The power unit of an underwater vehicle, an electric motor with a pump on each end, must go in and out from below as one piece. The bed carries it under two girders. Datum: the middle of the bed's top face; x across, y along.

- Girders: 20 mm thick at x = ±260, with five M10 threads each in their lower edges, at y = 0, ±145 and ±290.
- The recess in the girders is 662 mm long. Sideways there is room to x = ±300, but for a 20 mm rib on each girder's outer face at y = 110, which comes down to 18 mm below the datum.
- Below, the hull's bottom panel leaves 38 mm, screw heads included.
- Motor feet: four M12 bolts from above, at x = ±190, y = ±270.
- The unit weighs 660 kg; lifting shocks reach 3 g. The pumps' torque stays within the unit.
- Flooded with sea water.
- One a year.

At 3 g the unit pulls down with 660 × 3 × 9.81 = 19.4 kN, and ten M10 screws take 1.9 kN each on average. Since torque stays inside the unit, the bed only has to hang.

A flat plate does it: 6061-T6, 540 × 660 × 20, laser-cut. It reaches the girders' outer faces and leaves 1 mm at each end of the recess. But the two ribs stand on those same faces, so a plate with straight edges has no play between them, and a welded frame can pinch it or keep it out. Both long edges therefore have notches 30 long and 3 deep at y = ±110. They leave 3 mm at each rib's edge and 5 mm on either side of it, and the plate fits either way round. With 10 mm screw heads under it, 8 mm remain above the bottom panel.

The motor's feet stand 70 mm inboard of the girders. Half the load at that lever is 680 N m. The plate carries this moment all the way from foot to foot.

A 260 × 460 window lightens the plate and leaves strips 140 (137 at the notches) and 100 wide under feet and girders. Across the window only the two 100 mm strips carry the moment, at 51 MPa. Even if one end took the whole load, that would make 102 MPa, and 6061-T6 yields at 240. The M12 holes are tapped through the full 20 mm; the M10 holes are 11 mm clearance.

CAD program (FreeCAD, mm):

```python
"""Motor bed. The origin is the middle of the plate's thickness, 10 below its top face."""

import FreeCAD as App
import Part
from FreeCAD import Vector

HEAVY = 20
GIRDER_X = 260
BAY_IN = GIRDER_X + HEAVY / 2
WINDOW_R = 30
BED_LENGTH = 660
BED_BOLTS = (-290, -145, 0, 145, 290)
CLEAR = {4: 4.5, 5: 5.5, 6: 6.6, 8: 9, 10: 11, 12: 13.5, 16: 17.5, 20: 22}
MOTOR_FEET = (190, 270)
RIB_Y, NOTCH = 110, (3, 30)  # ribs on the girders' outer faces; depth and length of the notches that clear them


def quad(x, y):
    return [(i * x, j * y) for i in (-1, 1) for j in (-1, 1)]


def block(length, width, x=0, y=0):
    return Part.makeBox(length, width, HEAVY, Vector(x - length / 2, y - width / 2, -HEAVY / 2))


def rounded_block(length, width, radius):
    box = block(length, width)
    upright = [e for e in box.Edges if e.BoundBox.ZLength > HEAVY / 2]
    return box.makeFillet(radius, upright)


def holes(points, diameter):
    return [Part.makeCylinder(diameter / 2, HEAVY, Vector(x, y, -HEAVY / 2)) for x, y in points]


bed = rounded_block(2 * BAY_IN, BED_LENGTH, 10)
cuts = [rounded_block(260, 460, WINDOW_R)]
cuts += holes([(side * GIRDER_X, y) for side in (-1, 1) for y in BED_BOLTS], CLEAR[10])
cuts += holes(quad(*MOTOR_FEET), 12)
# on both sides of the middle, so that the plate fits either way round
cuts += [block(2 * NOTCH[0], NOTCH[1], x, y) for x, y in quad(BAY_IN, RIB_Y)]

result = bed.cut(cuts)
Part.show(result)
```
